- One bending length in the middle of a finger drive. Five to seven such lengths in a row share one air space, and this one runs on into the next at both ends.
- Datum: its own axis and middle. Supports stand at 7.5 mm either way, each 8 mm long with a round 9.2 mm seat.
- The cloth's face lies 12.5 mm below the axis. The finger bends about the middle of the cloth, 13.5 mm below, by up to 34 degrees, and the cloth itself stretches by 5 mm.
- Air: +100 and −60 kPa in turn, 150 kPa at relief.
- Needed thrust: 7 N when bent, at 100 kPa.
- With no pressure it must return to its short length.
- 100,000 strokes, no leaks; 440,000 lengths a year.

Bending by 34 degrees lengthens the axis by 0.59 × 13.5 = 8 mm, and the cloth adds 5. Only 7 mm lies free between the supports, so the length must nearly triple. That calls for deep folds in an elastomer: polyether TPU of Shore 80 A.

Four folds at 1.8 mm pitch fit the gap and open to about 5 mm each. They are 15 mm across the crests and 9.2 mm in the troughs. The mean at mid-wall, 11.7 mm, gives 108 mm² and 10.8 N at 100 kPa, before the folds' own spring takes its share. I expect 7.5 N to remain when bent, to be tested. Walls of 0.38 mm keep that spring soft; their life is to be tested. At both ends of the row of folds, the corner where the last flank meets the land flexes with every stroke. Left sharp, over a land of 0.5 mm, it would have 0.23 mm of wall, 0.15 mm short. So it is rounded to 0.3 mm outside, and the land's thicker wall runs out behind it to the full 0.38 mm.

The row is blown as one piece, so no joint can leak. Folds this tight cannot be blown, so they leave the mould at 3.2 mm pitch and are then closed up and heat-set. That also makes them rest short.

In each support lies a plain 9 mm land with a 1.2 mm wall, 0.1 mm clear all round. The folds settle that wall: an even tube spreads there to about 3.2 times its area in the lands, so one that leaves 0.38 mm in the folds leaves 1.2 mm in the lands. A tube sized for lands of 0.5 mm would leave the folds under 0.2 mm. The thicker wall lies inward, and leaves the air a 6.6 mm bore. The first and last lengths of the row are blown from the same tube, so I ask their designer for the same 1.2 mm lands and 0.3 mm corners.

CAD program (FreeCAD, mm):

```python
"""Bellows chamber. The origin is on the axis, in the middle of the four folds.

The row is drawn in lengths but not cut: this one has the land at -X, from x = -11.3, and stops at x = 4.4, where the next one's land takes over.
"""

import math
import FreeCAD as App
import Part
from FreeCAD import Vector

PITCH = 15  # clip to clip
FOLDS, FOLD_PITCH, CREST_D = 4, 1.8, 15  # in a chamber
TROUGH_D, CREST_R, TROUGH_R, FLANK_DRAFT, SKIN = 9.2, 0.52, 0.33, 1.5, 0.38
CLOSED = (FOLD_PITCH, CREST_D, CREST_R, FLANK_DRAFT)
LAND_D, LAND_WALL, FLARE = 9, 1.2, 0.3  # the plain length inside a clip is stretched less than the folds, and keeps about 3.2 times their wall
LENGTH_FROM = 3.7
LENGTH_TO = 4.4


def outline(corners):
    points = [Vector(x, y, 0) for x, y, radius in corners]
    edges, ends = [], []
    for i, (x, y, radius) in enumerate(corners):
        point = points[i]
        if not radius:
            ends.append((point, point, None))
            continue
        a = (points[i - 1] - point).normalize()
        b = (points[(i + 1) % len(points)] - point).normalize()
        half = a.getAngle(b) / 2
        reach = radius / math.tan(half)
        middle = point + (a + b).normalize() * (radius / math.sin(half) - radius)
        start, end = point + a * reach, point + b * reach
        ends.append((start, end, Part.Arc(start, middle, end).toShape()))
    for i, (start, end, arc) in enumerate(ends):
        if arc:
            edges.append(arc)
        edges.append(Part.LineSegment(end, ends[(i + 1) % len(ends)][0]).toShape())
    return Part.Face(Part.Wire(edges))


def turned(points):
    """A solid of revolution about X, from its closed section (x, radius); a third figure rounds that corner."""
    face = outline([(*corner, 0)[:3] for corner in points])
    solid = face.revolve(Vector(0, 0, 0), Vector(1, 0, 0), 360)
    if solid.Volume < 0:
        solid.reverse()
    return solid


def fold_line(fold, inset=0):
    """Four folds from trough to trough; with inset, their inside, which no tool shapes and which is drawn with square crests and bevelled troughs"""
    pitch, crest_d, crest_r, draft = fold
    crest, trough, spread = crest_r - inset, TROUGH_R + inset, math.tan(math.radians(45 - draft / 2))
    corner, low, bevel = pitch / 2 - trough * spread, TROUGH_D / 2 - inset, 0.6 * trough * spread
    if inset:
        foot = [(corner + bevel, low), (corner - bevel * math.sin(math.radians(draft)), low + bevel * math.cos(math.radians(draft)))]
    else:
        foot = [(corner, low, 0.9 * trough)]
    flank = foot + [(crest * spread, crest_d / 2 - inset, 0 if inset else 0.9 * crest)]
    both = [(-dx, *rest) for dx, *rest in flank] + flank[::-1]
    line = [((k - (FOLDS - 1) / 2) * pitch + dx, *rest) for k in range(FOLDS) for dx, *rest in both]
    return line[1:-1] if inset else line


def chamber_line(fold, inside=False):
    """One chamber, from the land before it to the land after it."""
    folds, land = fold_line(fold, SKIN * inside), LAND_D / 2 - LAND_WALL * inside
    foot = folds[-1][0] + FLARE + SKIN * inside
    return [(-foot, land), *folds, (foot, land)]


def land_end(x, inside):
    return (x, LAND_D / 2 - LAND_WALL * inside)


def line(inside):
    before = land_end(LENGTH_FROM - PITCH, inside)
    after = land_end(LENGTH_TO, inside)
    return [before, *chamber_line(CLOSED, inside), after]


length = turned(line(True) + line(False)[::-1])

result = length
Part.show(result)
```
